- Holds down the floating top of an isolation table for transport, and limits its sideways sway in use. Two lugs stand on each air spring's housing.
- Datum: the axis of the housing, a steel tube of 110 mm outside diameter. The lug's underside is 86 mm above the tube's lower end; the housing's flange begins 45 mm above that underside.
- An M10 stud hangs from the top, parallel to the tube, 106.1 mm from its axis. Afloat, it must be free to move 4 mm in every direction and then stop against the lug.
- A knurled nut of 32 mm diameter on the stud is tightened up against the lug's underside.
- Worst load: top locked while the full 0.7 MPa reaches the spring. 5,800 mm² × 0.7 MPa = 4.06 kN, so 2.03 kN upward on each lug.
- Indoor air, painted surroundings.
- Yearly need: 800.

This is a short cantilever, so the root decides it. From stud to tube is 51 mm, and 2.03 kN × 51 mm on a root of 32 x 10 mm gives 194 MPa. At 8 mm thick it would be 303 MPa before any local peak. I estimate a peak near 270 MPa at the weld, still to be tested. That is above the yield of S235, so the lug is S355.

Laser cutting from 10 mm plate gives the whole shape. The root is cut to a 55 mm radius and lies close against the tube, which suits an even weld.

The hole is 18 mm: a 10 mm stud plus 4 mm all round. Its edge is the sway stop. The nut's face still bears on a ring round the hole, and 7 mm of steel remains on each side.

The lug ends 18 mm beyond the stud's axis, with 10 mm corner radii.

CAD program (FreeCAD, mm):

```python
"""Stop lug. Its origin is the stud's hole; its root is cut to the barrel."""

import math
import FreeCAD as App
import Part
from FreeCAD import Vector

BARREL_D = 110
LUG_W = 32
LUG_T = 10
LUG_END = 18
LUG_CORNER_R = 10
STUD_OFFSET = 75
STUD_D = 10
STUD_R = STUD_OFFSET * math.sqrt(2)
SWAY = 4

# The root's arc lies on the barrel, and meets the lug's sides at root_x
root_x = -STUD_R + math.sqrt((BARREL_D / 2) ** 2 - (LUG_W / 2) ** 2)
root_low = Vector(root_x, -LUG_W / 2, 0)
root_mid = Vector(-STUD_R + BARREL_D / 2, 0, 0)
root_high = Vector(root_x, LUG_W / 2, 0)
end_low = Vector(LUG_END, -LUG_W / 2, 0)
end_high = Vector(LUG_END, LUG_W / 2, 0)

profile = Part.Wire([
    Part.LineSegment(root_low, end_low).toShape(),
    Part.LineSegment(end_low, end_high).toShape(),
    Part.LineSegment(end_high, root_high).toShape(),
    Part.Arc(root_high, root_mid, root_low).toShape(),
])
lug = Part.Face(profile).extrude(Vector(0, 0, LUG_T))

# Upright edges at the lug's end
corners = [
    e for e in lug.Edges
    if abs(e.CenterOfMass.x - LUG_END) < 0.01
    and abs(e.CenterOfMass.z - LUG_T / 2) < 0.01
]
lug = lug.makeFillet(LUG_CORNER_R, corners)

lug = lug.cut(Part.makeCylinder(STUD_D / 2 + SWAY, LUG_T + 2, Vector(0, 0, -1)))

result = lug
Part.show(result)
```
